A ball column has to come off its base by hand whenever a ball jams. Two of these hold it, one each side; please design the piece that the player turns.

Each passes down through a plastic tongue with a 3.4 mm hole and enters an M3 threaded insert, 6 mm long, whose top is 0.1 mm under the tongue. The tongue is 3.5 mm thick on one side and 2.5 mm on the other, and both sides take the same piece. The hole below the tongue's top is at least 11 mm deep. A round collar rises 17 mm from the piece's axis, and fingers must get in between.

Allow for a finger torque of 0.3 N m. It is handled often, indoors, and stays in sight. Quantity: 24,000 a year.

Fingers need a tall grip rather than a wide one, because the collar is close. The head is 9.5 mm across and 9 mm high, which leaves about 12 mm to the collar. A 6 mm neck, 4 mm high, lifts it off the tongue and serves as the shoulder that clamps.

The M3 shank is 9 mm long. Through the 3.5 mm side it keeps 5.4 mm in the insert; through the 2.5 mm side it fills all 6 mm, so one length serves both.

Under the shoulder the thread is relieved to 2.25 mm over 1.5 mm, so that the shoulder seats flat. That is the weakest section: 0.3 N m gives about 0.3 / (0.2 × 0.003) = 500 N, or 126 MPa of pull. About half the torque, 0.15 N m, also twists it, with 16 × 150 / (π × 2.25³) = 67 MPa of shear. Together that is √(126² + 3 × 67²) = 171 MPa, which free-cutting brass carries if the bar is half-hard: that typically yields at about 300 MPa.

The piece is round throughout, so it is turned from bar and knurled in one set-up, then nickel plated against handling. Chamfers of 0.6 mm take the edge off the head.

CAD program (CadQuery, mm):

```python
"""Column screw."""

import cadquery as cq

COLUMN_SCREW = dict(thread=3, length=9, neck=6, neck_h=4, head=9.5, head_h=9)


def knurled_screw(thread, length, neck, neck_h, head, head_h):
    relief = thread * 0.75
    return (
        cq.Workplane("XZ")
        .polyline([
            (0, -length),
            (thread / 2 - 0.5, -length),
            (thread / 2, 0.5 - length),
            (thread / 2, -1.5),
            (relief / 2, -1.5),
            (relief / 2, 0),
            (neck / 2, 0),
            (neck / 2, neck_h),
            (head / 2 - 0.6, neck_h),
            (head / 2, neck_h + 0.6),
            (head / 2, neck_h + head_h - 0.6),
            (head / 2 - 0.6, neck_h + head_h),
            (0, neck_h + head_h),
        ])
        .close()
        .revolve(360, (0, 0, 0), (0, 1, 0))
    )


result = knurled_screw(**COLUMN_SCREW)
```
